The rover's soil microscope looks at the ground through a single 50 mm lens, 25 mm in diameter, with the soil 251 mm in front of it. Along the line of sight, which leans 35 degrees from the vertical, the ground is uneven by 6 mm either way, and there's no focus drive. In the middle of the picture, neither that unevenness nor diffraction may blur a point by more than 0.1 mm on the soil, in green light.

Design the aperture that sets this. It lies between the lens and a shoulder in the barrel: the bore is 25.1 mm, narrowing to 23 mm at the shoulder. The lens must sit 0.5 mm in front of that shoulder. Stray light inside the barrel is unwelcome. Two a year.

Two blurs pull against each other. Uneven soil blurs by beam × 6/251, where the beam is the light's width at the lens, so a narrower beam is better. Diffraction blurs by about 2.44 × 0.00055 × 251/beam, so a wider one is. At 4 mm they are 0.096 and 0.084, both inside 0.1. At 3 mm diffraction alone reaches 0.11, and at 5 mm the soil's relief gives 0.12. The beam should therefore be 4 wide, about f/12.

The hole is smaller than that, 3.5. The disc lies about 7 behind the lens's principal plane, and the beam narrows toward the sensor, 62 behind that plane. So a hole of 4 would pass a beam of 4 × 62/55 = 4.5, and uneven soil would blur by 0.108, which is 0.008 too much. With 3.5 the beam is 3.5 × 62/55 = 3.95, and the blurs are 0.094 and 0.085, both inside 0.1.

The rest is a plain disc, 25 across, which drops into the bore with 0.05 all round and keeps the hole central. It rests on a shoulder about 1 wide. Being 0.5 thick, it is also the spacer that sets the lens at its place, so no second ring is needed.

It is laser-cut from 0.5 aluminium sheet and anodised black, so that it doesn't throw light back into the barrel. The price of the small hole is a dim picture, which asks for longer exposures with the rover standing still.

The part in FreeCAD (millimetres):

```python
"""Microscope stop."""

import FreeCAD as App
import Part
from FreeCAD import Vector

SCOPE_STOP = (3.5, 25, 0.5)  # hole, outside, thickness; the beam is 3.95 wide at the lens and narrows to the hole

hole, outside, thickness = SCOPE_STOP

stop = Part.makeCylinder(outside / 2, thickness)
stop = stop.cut(Part.makeCylinder(hole / 2, thickness + 2, Vector(0, 0, -1)))

result = stop
Part.show(result)
```
